The rear posts of an excavator's roll-over canopy are screwed down through a thin hood. Under the hood, this part gives the screws their hold and leads the load into the frame.

- Hood: 7.9 mm plate, lying on the part.
- Post's foot above it: 12.7 mm thick, 84 mm wide and 332 mm long, held by M12 × 35 screws.
- Screws: two rows, 18.8 and 50.8 mm from the side wall's inner face, 296 mm apart lengthwise. The foot's middle is 26.8 mm from that wall. The wall ends 60 mm in front of the rear screws.
- A cross wall, 4.8 mm thick, meets the part from below, under the front screws.
- Roll-over load: 6.5 kN sideways, 620 mm above the hood.
- No access from below after assembly. 600 a year.

Nobody can hold a nut under the hood, so the part itself must be tapped. The screws have 35 - 12.7 - 7.9 = 14.4 mm left for thread, 1.2 times their diameter.

The roll-over load tilts the foot with 6.5 kN × 0.62 m = 4.0 kNm. In the worse direction this pulls about 35 kN on each of two screws, which a full thread in S355 holds.

I make the pad 19 mm thick. The front screws then end more than 4 mm above its underside and do not meet the cross wall there.

It is a plain bar, 66 × 332 mm, plasma-cut, welded in and then tapped. One long edge lies against the side wall, except for its last 78 mm, and the cross wall is welded beneath, so both take the front screws' load directly. The rear screws stand behind the side wall's end, and their half of the moment, 2.0 kNm, goes forward as twist in the bar. Fully yielded, the bar alone bears 2.2 kNm, so it holds in a roll-over but may stay twisted. It is as long as the foot above it.

CAD program (CadQuery, mm):

```python
"""Pier pad. Under the hood's top, against the side wall.

The origin is under the middle of the post's foot, in the pad's top face; +X points to the side wall.
"""

import cadquery as cq

T2 = 1.9
T6 = 6.35
T19 = 19.05
BLOCK_LENGTH = 20
HALF = 490
WALL_X = HALF - T2 - BLOCK_LENGTH  # outer face of the side walls
POST_X = 435
PIER_FOOT = (84, 332)
PIER_PAD = 66
PIER_HOLES = [(x, y) for x in (-24, 8) for y in (-148, 148)]

edge = WALL_X - T6 - POST_X
result = (
    cq.Workplane("XY")
    .center(edge - PIER_PAD / 2, 0)
    .rect(PIER_PAD, PIER_FOOT[1])
    .extrude(-T19)
    .cut(cq.Workplane("XY").pushPoints(PIER_HOLES).circle(12 / 2).extrude(-T19))
)
```
